- A hat stretcher's sliding wooden block wants to lift at the heel when the hat squeezes it. This part holds the heel down while the block slides.
- Datum: the axis of the block's half-round foot, and the baseboard's top as Z = 0.
- Foot: upright wooden cylinder of 81 mm radius, with a 6 mm groove at the middle of its back where an iron rail's web passes.
- Rail web: 5 mm thick, with a slot from Z 18.5 to 30 and 114 mm long. The part runs in this slot, bears on its top edge, and needs about 0.5 mm of play in height.
- It goes on last, from the side, with block and rail already in place.
- Load: 217 N upwards at the middle; 1.26 kN in misuse.
- Greased slot, damp air.
- 300 a year, without press tools.

The simplest thing that passes through a slot and grips both sides of a round foot is a curved strip. It is laser cut from S355 steel, rolled to the foot's 81 mm radius, countersunk and zinc plated against the damp.

It is 11 mm high, which leaves 0.5 mm in the slot, and 2.5 mm thick. Standing on edge, it is stiff in the direction of the load. Between the inner screws, 34 mm apart, 217 N gives 217 x 34 / 4 / 50 = 37 MPa. Misuse gives about 215 MPa, still under the 355 MPa yield.

The strip spans 56 degrees, about 80 mm, which leaves room for two 3.5 mm wood screws on each side, at 12 and 24 degrees from the middle. Their countersinks leave a 1 mm land in the strip. Being one thin curve, it slides in sideways through the slot.

The part in FreeCAD (millimetres):

```python
"""Keeper strap. The origin is on the foot's axis at the strap's mid-height, 24 mm above the baseboard's top."""

import FreeCAD as App
import Part
from FreeCAD import Vector

STRAP_SCREW = (3.5, 20)
SCREW_PLAY = 0.5
FOOT_R = 81
STRAP_W, STRAP_T, STRAP_ANGLE = 11, 2.5, 56
STRAP_SCREW_ANGLES = (-24, -12, 12, 24)
STRAP_HOLES = [
    App.Placement(Vector(0, 0, 0), App.Rotation(Vector(0, 0, 1), a))
    * App.Placement(Vector(FOOT_R + STRAP_T, 0, 0), App.Rotation(Vector(0, 1, 0), 90))
    for a in STRAP_SCREW_ANGLES
]

profile = Part.Face(Part.makePolygon([
    Vector(FOOT_R, 0, -STRAP_W / 2),
    Vector(FOOT_R, 0, STRAP_W / 2),
    Vector(FOOT_R + STRAP_T, 0, STRAP_W / 2),
    Vector(FOOT_R + STRAP_T, 0, -STRAP_W / 2),
    Vector(FOOT_R, 0, -STRAP_W / 2),
]))
strap = profile.revolve(Vector(0, 0, 0), Vector(0, 0, 1), STRAP_ANGLE)
strap.rotate(Vector(0, 0, 0), Vector(0, 0, 1), -STRAP_ANGLE / 2)

# Countersunk hole along -Z, with 1 mm of overshoot above the surface
head_r = STRAP_SCREW[0]
shank = Part.makeCylinder((STRAP_SCREW[0] + SCREW_PLAY) / 2, 2 * STRAP_T + 1, Vector(0, 0, -2 * STRAP_T))
countersink = Part.makeCone(0, head_r + 1, head_r + 1, Vector(0, 0, -head_r))
cutter = shank.fuse(countersink)

for hole in STRAP_HOLES:
    tool = cutter.copy()
    tool.Placement = hole
    strap = strap.cut(tool)

result = strap
Part.show(result)
```
